A robot arm stands on this part, which rests on four 40 mm square steel posts at x = ±125, y = −70 and 150 mm from the arm's axis. The arm's foot is a 200 mm flange, 14 mm thick, with four M8 x 30 screws on a 182 mm circle at 45° and two 6 mm locating pins at x = ±91. Its worst load is a tilting moment of 190 N m from any side, under which the foot may tilt by 0.5 mrad. Air must reach the drive inside the foot from below, and an 8 mm cable with its plug comes up behind the foot at y = 190. Two uprights, 40 mm wide at x = ±108, join it at y = 210. Keep within x = ±165 and in front no further than y = −150. We build 100 a year.

Tilt decides the thickness. The plate is 300 x 325 mm in S235, cut by laser and welded to posts and uprights.

A 100 mm hole under the foot lets air in, and a notch 130 mm wide, open to the rear from y = 155, passes the cable. Across the hole, 170 mm of width is left. At 20 mm thick its tilt is 190,000 × 250 / (12 × 210,000 × 113,000) = 0.17 mrad. At 10 mm it would be eight times that, 1.3 mrad, which is too much. The stress there is 95,000 / 11,300 = 8 MPa.

Through the 14 mm flange, the M8 screws have 16 mm left for the thread, twice their diameter, and the plate is tapped right through. Two 6 mm reamed holes hold the pins. The screw and pin holes are made in a jig, since a laser edge is too rough for them.

CAD program (CadQuery, mm):

```python
"""Arm plate."""

import cadquery as cq

BASE_PCD = 182
BASE_PIN_D = 6
ARM_PLATE_T, ARM_PLATE_X, ARM_PLATE_Y = 20, 150, (-115, 210)

cable_way = (
    cq.Workplane("XY")
    .center(0, ARM_PLATE_Y[1])
    .rect(130, 110)
    .extrude(ARM_PLATE_T)
    .edges("|Z")
    .fillet(20)
)

plate = (
    cq.Workplane("XY")
    .center(0, sum(ARM_PLATE_Y) / 2)
    .rect(2 * ARM_PLATE_X, ARM_PLATE_Y[1] - ARM_PLATE_Y[0])
    .extrude(ARM_PLATE_T)
    .edges("|Z")
    .fillet(10)
    .cut(cable_way)
)

plate = (
    plate.faces(">Z")
    .workplane(origin=(0, 0, ARM_PLATE_T))
    .hole(2 * 50)  # air for the drive inside the arm's foot
    .polarArray(BASE_PCD / 2, 45, 360, 4)
    .hole(8)  # base bolts
    .polarArray(BASE_PCD / 2, 0, 360, 2)
    .hole(BASE_PIN_D)  # locating pins
)

result = plate
```
